This part switches gas between ten 0.4 mm ports, spaced 36 degrees apart round a conical steel bore: it joins them in neighbouring pairs and shifts the pairs when it turns by 36 degrees. The bore has a half angle of 10 degrees and measures 6.7 mm across at the ports' plane, from which it runs 2.8 mm back and 3.6 mm forward, widening forward; a 4.9 mm steel shank, knurled to turn the part, carries it, with a head 2 mm ahead of that plane. A spring presses it backward into the bore with 70 N, the gas is at 28 bar and the oven at up to 150 °C, and turning may take 0.8 Nm. The shop cannot mould seals; it needs 2,000 a year.

With no moulding to hand, the seal is turned from PTFE rod, which slides easily and resists most gases. It is pressed onto the shank with a 4.85 mm bore, and cone and grooves are finished there so that they run true.

The sleeve is 4 mm long. Its cone, less the grooves, has 68.8 mm² of contact, so 70 N gives 70 / (68.8 × sin 10°) = 5.9 MPa, twice the gas pressure.

Five grooves, each with its round ends centred 36 degrees apart, join the ports in pairs. They are 1.1 mm wide and 0.25 deep, with about 1 mm of land between neighbours. The circle that cuts them is centred 0.15 mm ahead of the ports when new, which puts their middle on the cone 0.24 mm ahead, so the ports stay fully open until the seal has sunk 0.5 mm.

At a friction of 0.15 it takes 0.2 Nm to turn. The weak point is heat: PTFE creeps, so 150 °C has to be proved by test.

The part in FreeCAD (millimetres):

```python
"""Rotor seal."""

import FreeCAD as App
import Part
from FreeCAD import Vector
from math import cos, radians, tan

BREAK = 0.3
PORTS = 10
STROKE = 360 / PORTS
CONE_D = 6.7
CONE_ANGLE = 10
CORE_D = 4.9
SEAL_L, SEAL_BORE, FLOW_GROOVE_D, FLOW_GROOVE_DEPTH = 4, CORE_D - 0.05, 1.5, 0.25  # pressed onto the core's knurl, up to its head
GROOVE_Z = 0.15  # ahead of the ports when new: they stay fully open until the rotor has sunk 0.5
GROOVE_PATH_R = CONE_D / 2 + GROOVE_Z * tan(radians(CONE_ANGLE)) + (FLOW_GROOVE_D / 2 - FLOW_GROOVE_DEPTH) / cos(radians(CONE_ANGLE))

ORIGIN = Vector(0, 0, 0)
AXIS = Vector(0, 0, 1)


def half_section(outside, inside=()):
    """The section of a turned piece; both outlines run toward +Z."""
    inside = list(inside) or [(0, outside[0][1]), (0, outside[-1][1])]
    points = [Vector(d / 2, 0, z) for d, z in [*outside, *inside[::-1]]]
    return Part.Face(Part.makePolygon(points + points[:1]))


def barrel(d, z0, z1, edge=BREAK):
    """The outline of a cylinder with both edges chamfered; a negative edge makes it a bore."""
    return [(d - 2 * edge, z0), (d, z0 + abs(edge)), (d, z1 - abs(edge)), (d - 2 * edge, z1)]


def cone_d(z):
    """The sealing cone's diameter, so far ahead of the ports."""
    return CONE_D + 2 * z * tan(radians(CONE_ANGLE))


SEAL_OUTSIDE = [(cone_d(z), z) for z in (-SEAL_L / 2, SEAL_L / 2)]
SEAL_INSIDE = [(SEAL_BORE, -SEAL_L / 2), *barrel(SEAL_BORE, 0, SEAL_L / 2, -BREAK)[2:]]

groove_end = Vector(GROOVE_PATH_R, 0, GROOVE_Z)
section = Part.Face(Part.Wire(Part.Circle(groove_end, Vector(0, 1, 0), FLOW_GROOVE_D / 2).toShape()))
section.rotate(ORIGIN, AXIS, -STROKE / 2)
groove = section.revolve(ORIGIN, AXIS, STROKE)
ball = Part.makeSphere(FLOW_GROOVE_D / 2 + 0.005, groove_end)
groove = groove.multiFuse([ball.rotated(ORIGIN, AXIS, a) for a in (-STROKE / 2, STROKE / 2)]).removeSplitter()

seal = half_section(SEAL_OUTSIDE, SEAL_INSIDE).revolve(ORIGIN, AXIS, 360)
for i in range(PORTS // 2):  # each groove joins two neighbouring ports
    seal = seal.cut(groove.rotated(ORIGIN, AXIS, i * 2 * STROKE))

result = seal
Part.show(result)
```
